Four of these hold a circuit board to the back of a block robot: 40,000 a year, fitted and removed by children's fingers.

Measure from the board's component side. The board is 1.6 mm thick with a 4.9 mm hole. Flat behind it lies a plastic frame, 7.8 mm thick, whose hole is 4.9 mm at the ends and 4.84 in the middle, with a counterbore 6.2 x 0.8 mm on each face. So the far counterbore's floor is at 8.6 mm and the frame's far face at 9.4 mm.

Soldered parts stand 3.6 mm from the hole's axis; stay within 3.5 mm. Up to 1 mm may stand out behind the frame. Pulling a plug can load one fastener with 10 N along its axis. The board must not rattle.

Fingers must both fit and free it, so it snaps. Acetal springs repeatedly without cracking, and the pin is injection moulded in one piece.

A head 6.0 mm across and 0.8 mm thick bears on the board, clear of the soldered parts. The shank is 4.8 mm and ends flush with the frame at 9.4 mm. A slit 1.8 mm wide and 6.7 mm deep splits the tip into two halves. Each has a lip 3 mm wide, 5.5 mm over both, which opens past the ledge at 8.6 mm. The lips' backs slope 45 degrees, so a firm pull releases them. The head lies flat and gives fingers no hold, so the pull is on the board, while the other hand holds the frame: one corner at a time, by the side edge that stands 6 mm past the frame. The board brings the pin along. Behind that edge soldered legs stand out 1.8 mm, and only the last 7 mm or so at each corner are free of them. They can prick a child's finger, so they must be cut down to the solder and left smooth. I estimate 20 N or more against the 10 N asked; to be tested.

Against rattle, two narrow ribs measure 4.93 mm across, in the frame's hole and again in the board's. A 3.1 mm bore, cored from both ends, keeps the walls thin and springy. The mould parts along the axis, so its halves form the slit.

The model, in FreeCAD:

```python
"""Board pin."""

from math import radians, tan
import FreeCAD as App
import Part
from FreeCAD import Vector

PITCH = 8
THICK = 7.8  # along a hole; also the width of a frame's bars
HOLE = 4.9
SINK_DEEP = 0.8
DRAFT = 0.6
EDGE = 0.25
PIN, SMOOTH_PIN, PIN_BORE = 4.8, 4.65, 3.1
COLLAR, COLLAR_LONG = 6, 0.8
LIP, LIP_TIP, LIP_WIDE, LIP_BACK = 5.5, 4.6, 3, 45  # LIP_BACK: the slope of the face that holds, from the axis
SLIT, SLIT_LONG = 1.8, 6.7  # a pin goes in with about 15 N and comes out with 20 to 25 N
RIB, RIB_LONG, OVER_RIBS = 0.8, 3.2, 4.93  # a friction pin touches a hole only with two ribs, on walls that spring
WINDOW_LONG = 6  # frees those walls in the middle of a long pin
PRONG = PITCH - 0.1
BOARD_THICK = 1.6
BOARD_REACH = BOARD_THICK + THICK


def quarter_turn(shape):
    """Turns a round shape about z, so that its seam lies at +y, clear of the lips and ribs."""
    return shape.rotated(Vector(0, 0, 0), Vector(0, 0, 1), 90)


def pin_bore(start, meet, end):
    """The bore of a pin along z; it narrows to where its two cores meet. A blind one has start at meet."""
    narrow = PIN_BORE / 2 - max(meet - start, end - meet) * tan(radians(DRAFT))
    bore = Part.makeCone(narrow, PIN_BORE / 2, end - meet, Vector(0, 0, meet))
    if start < meet:
        bore = bore.fuse(Part.makeCone(PIN_BORE / 2, narrow, meet - start, Vector(0, 0, start)))
    return quarter_turn(bore)


def ribs(long, middle):
    """A pair of ribs, centred on z = middle."""
    low = middle - long / 2
    pair = quarter_turn(Part.makeCylinder(OVER_RIBS / 2, long, Vector(0, 0, low)))
    return pair.common(Part.makeBox(2 * OVER_RIBS, RIB, long, Vector(-OVER_RIBS, -RIB / 2, low)))


def slot(long, middle):
    """A cutter through the pin along y, with round ends, centred on z = middle."""
    r, y = SLIT / 2, -LIP
    low, high = middle - long / 2 + r, middle + long / 2 - r
    outline = Part.Wire([
        Part.LineSegment(Vector(r, y, low), Vector(r, y, high)).toShape(),
        Part.Arc(Vector(r, y, high), Vector(0, y, high + r), Vector(-r, y, high)).toShape(),
        Part.LineSegment(Vector(-r, y, high), Vector(-r, y, low)).toShape(),
        Part.Arc(Vector(-r, y, low), Vector(0, y, low - r), Vector(r, y, low)).toShape(),
    ])
    return Part.Face(outline).extrude(Vector(0, 2 * LIP, 0))


def prong(reach, ribbed, back=LIP_BACK):
    """One end of a pin, from z = 0 to its tip: a slit tube with two narrow lips that spring out into the far counterbore.
    A longer one has a second pair of ribs for the piece that it passes."""
    shank, passed = PIN if ribbed else SMOOTH_PIN, reach - PRONG
    seat, run = reach - SINK_DEEP, 1 / tan(radians(back))
    lip_from, crest = seat - (HOLE - shank) / 2 * run, seat + (LIP - HOLE) / 2 * run

    lips = Part.makeCone(shank / 2, LIP / 2, crest - lip_from, Vector(0, 0, lip_from))
    lips = lips.fuse(Part.makeCone(LIP / 2, LIP_TIP / 2, reach - crest, Vector(0, 0, crest)))
    lips = quarter_turn(lips).common(Part.makeBox(2 * LIP, LIP_WIDE, 2 * reach, Vector(-LIP, -LIP_WIDE / 2, 0)))

    end = Part.makeCylinder(shank / 2, reach)
    end = end.makeChamfer(EDGE, [e for e in end.Edges if e.CenterOfMass.z > reach - EDGE])
    end = end.fuse(lips).removeSplitter()
    if ribbed:
        end = end.fuse(ribs(RIB_LONG, seat - SINK_DEEP - RIB_LONG / 2)).removeSplitter()
    if passed:
        end = end.fuse(ribs(min(passed, RIB_LONG), passed / 2)).removeSplitter()
    end = end.cut(slot(2 * SLIT_LONG, reach))
    if passed > WINDOW_LONG:
        end = end.cut(slot(WINDOW_LONG, passed / 2))
    return end.removeSplitter()


reach = BOARD_REACH

pin = Part.makeCylinder(COLLAR / 2, COLLAR_LONG, Vector(0, 0, -COLLAR_LONG))
pin = pin.fuse(prong(reach, True)).removeSplitter()
pin = pin.cut(pin_bore(-COLLAR_LONG, reach / 2, reach)).removeSplitter()

result = pin
Part.show(result)
```
